A laser arm is balanced by a 62 N weight that slides on this rail, opposite the arm's tube; 150 are needed a year. Measure from the shoulder's axis and the hub's end face. The hub has an 84 mm flange, M4 threads at ±10 mm along and ±31 across, and an 8 mm pin standing 7 mm proud, 35 mm towards the weight. A 30 mm nut and the spindle's tip stand 7 mm proud in the middle, and nothing may touch the bearings' inner rings, inside 37 mm. The rail clamps the bearings' outer rings, which are 47 mm across and stand 0.03 mm proud. On the other side, 12 mm away, the arm's mirror block has a 26 mm centring bore, 3 mm deep, and M4 threads on a 42 mm circle. The 7 mm beam passes through. The weight's carriage is 104 mm long, starts 48 mm from the axis and travels 135 mm. Its hand-turned pinion has 18 teeth of module 1, centred 26 mm off the rail's centre line and, with the carriage at its start, 98 mm from the axis. An end guard takes M4 screws at ±9 mm.

The gap between hub and mirror block fixes the thickness at 12 mm, so the rail is milled from 6061 flat bar. The bar must be 16 mm thick, as the spigot for the mirror block stands 2.5 mm higher. Length follows from the carriage: 48 + 104 + 135 = 287 mm to the end, where the guard stops it. At the other end a root 52 mm wide stops it.

The pinion's pitch radius is 9 mm, so the rack's pitch line lies 17 mm off centre, and a bar 36 mm wide puts the tooth tips at its edge. Cutting the teeth into the bar saves a separate rack and its screws. 

With the weight run out, the root sees 62 N × 187 mm = 11.6 N m, only 4.5 MPa, so the bar is strong enough by a wide margin.

Underneath, a 32 mm pocket 9 mm deep clears the nut, and a 37 mm relief clears the inner rings; the face round it clamps the outer ones. A reamed hole on the pin places the rail. The screws' 0.25 mm of play still lets it turn 0.3° about the pin, which puts the beam bore and the mirror block up to 0.2 mm off the axis. The beam has 5.5 mm of room all round in the bore, but the block's mirror would send it on up to 0.2 mm beside the arm's centre line. So the rail's round part, 84 mm across like the hub's flange, is set flush with that flange on both sides before the screws are tightened. A 25.96 mm spigot centres the mirror block round an 18 mm beam bore. A shallow groove runs along the outer face.

CAD program (FreeCAD, mm):

```python
"""Balance rail. Carries the arm's mirror block, and the counterweight, which a rack moves. z = 0 is the hub's end face; the weight lies toward -x."""

import math
import FreeCAD as App
import Part
from FreeCAD import Vector

BIG_BORE = 18
BIG_PILOT = 26
BIG_PCD = 42
BIG_PILOT_H = 2.5
BIG_NUT = (30, 6)
INNER_ROOM = 37
STOP_R = 35
STOP_D = 8
HUB_FLANGE_D = 84
HUB_SCREWS = [(x, y) for x in (-10, 10) for y in (-31, 31)]
BAR_W, BAR_T, BAR_END, BAR_TAIL, RAIL_GROOVE = 36, 12, 287, 62, 1.5  # the balance rail
GUARD_SCREWS = (-9, 9)
CARRIAGE_R = (48, 152)
MODULE = 1
TEETH = 18
RACK_GAPS = range(-3, 47)
PINION_AT = (-98, BAR_W / 2 - MODULE + MODULE * TEETH / 2)
PITCH = {2: 0.4, 3: 0.5, 4: 0.7, 5: 0.8, 6: 1.0, 8: 1.25, 12: 1.75}
CLEAR = {2: 2.4, 3: 3.4, 4: 4.5, 5: 5.5, 6: 6.6, 8: 9, 12: 13.5}
HEAD = {2: 3.8, 3: 5.5, 4: 7, 5: 8.5, 6: 10, 8: 13}
UP = Vector(0, 0, 1)


def bore(at, into, d, depth):
    """A blind hole from a point on the face into the part."""
    return Part.makeCylinder(d / 2, depth, at, into)


def tapped(at, into, d, depth, fine=None):
    """A blind metric thread, with the core hole that the tap needs under it."""
    pitch = fine or PITCH[d]
    return bore(at, into, d, depth).fuse(bore(at, into, d - pitch, depth + 2 * pitch))


def reamed(at, into, d, depth):
    """A blind dowel hole; the drill goes deeper than the reamer."""
    return bore(at, into, d, depth).fuse(bore(at, into, round(d - 0.2, 1), depth + 1))


def counterbored(at, into, d, depth, sunk=None):
    """A clearance hole for a socket cap screw whose head lies sunk."""
    return bore(at, into, CLEAR[d], depth).fuse(bore(at, into, HEAD[d] + 1, sunk or d + 0.5))


def span(width, about=0):
    return about - width / 2, about + width / 2


def on_circle(pcd, count=4, start=45):
    return [(pcd / 2 * math.cos(math.radians(start + 360 * k / count)), pcd / 2 * math.sin(math.radians(start + 360 * k / count))) for k in range(count)]


def upright(shape):
    """The edges that run along z."""
    return [e for e in shape.Edges if e.BoundBox.ZLength > 1]


def rounded(x, y, radius, z, height):
    """A block between two x and two y, with round upright corners."""
    block = Part.makeBox(x[1] - x[0], y[1] - y[0], height, Vector(x[0], y[0], z))
    return block.makeFillet(radius, upright(block))


def balance_rail_body():
    hub = Part.makeCylinder(HUB_FLANGE_D / 2, BAR_T)
    carriage = rounded((-CARRIAGE_R[0], BAR_TAIL), span(52), 1, 0, BAR_T)
    bar = Part.makeBox(BAR_END, BAR_W, BAR_T, Vector(-BAR_END, -BAR_W / 2, 0))
    body = hub.multiFuse([carriage, bar]).removeSplitter()
    body = body.makeFillet(8, [e for e in upright(body) if abs(abs(e.CenterOfMass.y) - 26) < 0.01 and abs(e.CenterOfMass.x) < 40])
    return body.makeFillet(3.2, [e for e in upright(body) if abs(abs(e.CenterOfMass.y) - BAR_W / 2) < 0.01 and e.CenterOfMass.x > -BAR_END + 1])


def rail_groove():
    return rounded((-BAR_END + 14, -CARRIAGE_R[0] - 14), (3, 11), 3.9, BAR_T - RAIL_GROOVE, RAIL_GROOVE)


flank, pitch_line = math.tan(math.radians(20)), BAR_W / 2 - MODULE
half_gap = math.pi * MODULE / 4

rail = balance_rail_body()
rail = rail.fuse(Part.makeCylinder(BIG_PILOT / 2 - 0.02, BIG_PILOT_H, Vector(0, 0, BAR_T))).removeSplitter()
rail = rail.cut(rail_groove())
rail = rail.cut(Part.makeCylinder(BIG_BORE / 2, BAR_T + BIG_PILOT_H + 2, Vector(0, 0, -1)))

rail = rail.cut(bore(Vector(0, 0, 0), UP, BIG_NUT[0] + 2, 9))
rail = rail.cut(bore(Vector(0, 0, 0), UP, INNER_ROOM, 0.5))
for x, y in on_circle(BIG_PCD):
    rail = rail.cut(counterbored(Vector(x, y, 0), UP, 4, BAR_T))
rail = rail.cut(reamed(Vector(-STOP_R, 0, 0), UP, STOP_D + 0.05, 7))
for x, y in HUB_SCREWS:
    rail = rail.cut(Part.makeCylinder(CLEAR[4] / 2, BAR_T + 2, Vector(x, y, -1)))

root, tip = half_gap - 1.25 * MODULE * flank, half_gap + MODULE * flank
gap = Part.Face(Part.makePolygon([
    Vector(-root, -1.25 * MODULE, 0),
    Vector(root, -1.25 * MODULE, 0),
    Vector(tip, MODULE, 0),
    Vector(-tip, MODULE, 0),
    Vector(-root, -1.25 * MODULE, 0),
])).extrude(Vector(0, 0, BAR_T))
rail = rail.cut([gap.translated(Vector(PINION_AT[0] - k * math.pi * MODULE, pitch_line, 0)) for k in RACK_GAPS])

for y in GUARD_SCREWS:
    rail = rail.cut(tapped(Vector(-BAR_END, y, BAR_T / 2), Vector(1, 0, 0), 4, 9))

result = rail.removeSplitter()
Part.show(result)
```
